- Lower cover on the outer end of a test head hinge's idler pedestal.
- Datum: the posts' outer face (x 0, outward), the shaft's vertical plane (y 0) and the floor (z 0), in mm.
- Two posts: y −105 to −65 and y 138 to 178.
- Four spacers with M5 threads stand 75 out from the posts, at y −85 and 158, z 120 and 240.
- The hood above begins at z 277, and on its front side at z 280 from x 1 to 48.5. Its outline is x 76.5, y −105 to 178.
- A floor plate lies at z 70 to 82 and should be hidden.
- Casters with 50 wheels must swivel freely, and a spanner must reach a levelling foot from outside, below the cover.
- People may push it with 200 N. Yearly need: 60.

Two bends are enough: a U of 1.5 mm DC01 that continues the hood's outline downward. It is 283 mm across, and its sides run back to 1 mm from the posts. Four screws into the spacers hold it, so it comes off without touching the hood.

The lower edge is at 55 mm. That hides the floor plate and still passes 5 mm over the wheels, and a spanner goes in underneath. The upper edge at 276 mm leaves a 1 mm seam, and 4 mm where the hood's front is relieved.

At 221 mm high it weighs about 1.1 kg. The end face is backed by the spacers near both corners. Its middle is free over 243 mm, so the 200 N push there is to be tested. The sides by themselves are weaker still, since nothing in the cover backs their rear edges, 74 mm from the end face. There 200 N would bend the sheet with 14.8 N m: 180 MPa even if all 221 mm of height share it, and DC01 may yield at 140. The posts' designer is therefore asked for an 8 mm square bar on each post, welded upright to its outer face, 0.5 mm inside the cover's side. A thinner bar would find hardly any flat to stand on there, since the post's corner is rounded by 6 mm. A 3 mm fillet along the bar's inner side holds it and stays clear of the spacers. The bar runs from z 72 to 270: any lower, the casters' square heads would strike it as they are screwed in. Its weld begins at z 82, where the post stands on the floor plate. A gauge on the spacers' threads sets both bars, 279 mm over their outer faces, so that the cover slides on over them. A side then meets its bar after 0.5 mm, and 200 N at the worst place, 31 mm from the end face, gives 112 MPa if half the height shares it. The cover is laser cut, bent and powder coated.

The model, in FreeCAD:

```python
"""Idler skirt.

Here x runs inward, and the posts' outer face is at x = -91.5; y and z are as in the brief.
"""

import FreeCAD as App
import Part
from FreeCAD import Vector

RIGHT = Vector(1, 0, 0)
CLEAR = {3: 3.4, 4: 4.5, 5: 6, 6: 6.6, 8: 9, 10: 11, 12: 13.5, 16: 19}

GAP_X = 550  # the pedestals' inner faces, either side of the middle
SKIN, SEAM = 1.5, 1  # cover sheet (also its bend radius) and the gap between covers
POST_X = GAP_X + SKIN
IDLER_FRONT = -105
IDLER_BACK = 178
IDLER_POST_W, IDLER_POST_H = 90, 40
IDLER_POST_OUT = -POST_X - IDLER_POST_W
IDLER_POST_YS = (IDLER_FRONT + IDLER_POST_H / 2, IDLER_BACK - IDLER_POST_H / 2)
IDLER_SPACER = 75
IDLER_END = IDLER_POST_OUT - IDLER_SPACER - SKIN
SKIRT_Z, IDLER_SEAM_Z = 55, 276
IDLER_SKIRT_ZS = (120, 240)
IDLER_HOOD_X = IDLER_POST_OUT - SEAM


def rounded_block(x0, x1, y0, y1, radius):
    """A block of the skirt's height, with its two upright edges at x0 rounded."""
    block = Part.makeBox(x1 - x0, y1 - y0, IDLER_SEAM_Z - SKIRT_Z, Vector(x0, y0, SKIRT_Z))
    corners = [e for e in block.Edges
               if e.BoundBox.ZLength > 1 and abs(e.CenterOfMass.x - x0) < 1e-3]
    return block.makeFillet(radius, corners)


start, end = IDLER_END + GAP_X, IDLER_HOOD_X + GAP_X
outside = rounded_block(start, end, IDLER_FRONT, IDLER_BACK, 2 * SKIN)
inside = rounded_block(start + SKIN, end + 10, IDLER_FRONT + SKIN, IDLER_BACK - SKIN, SKIN)
piece = outside.cut(inside)

screw_holes = [Part.makeCylinder(CLEAR[5] / 2, SKIN + 2, Vector(start - 1, y, z), RIGHT)
               for y in IDLER_POST_YS for z in IDLER_SKIRT_ZS]
piece = piece.cut(screw_holes)

result = piece
Part.show(result)
```
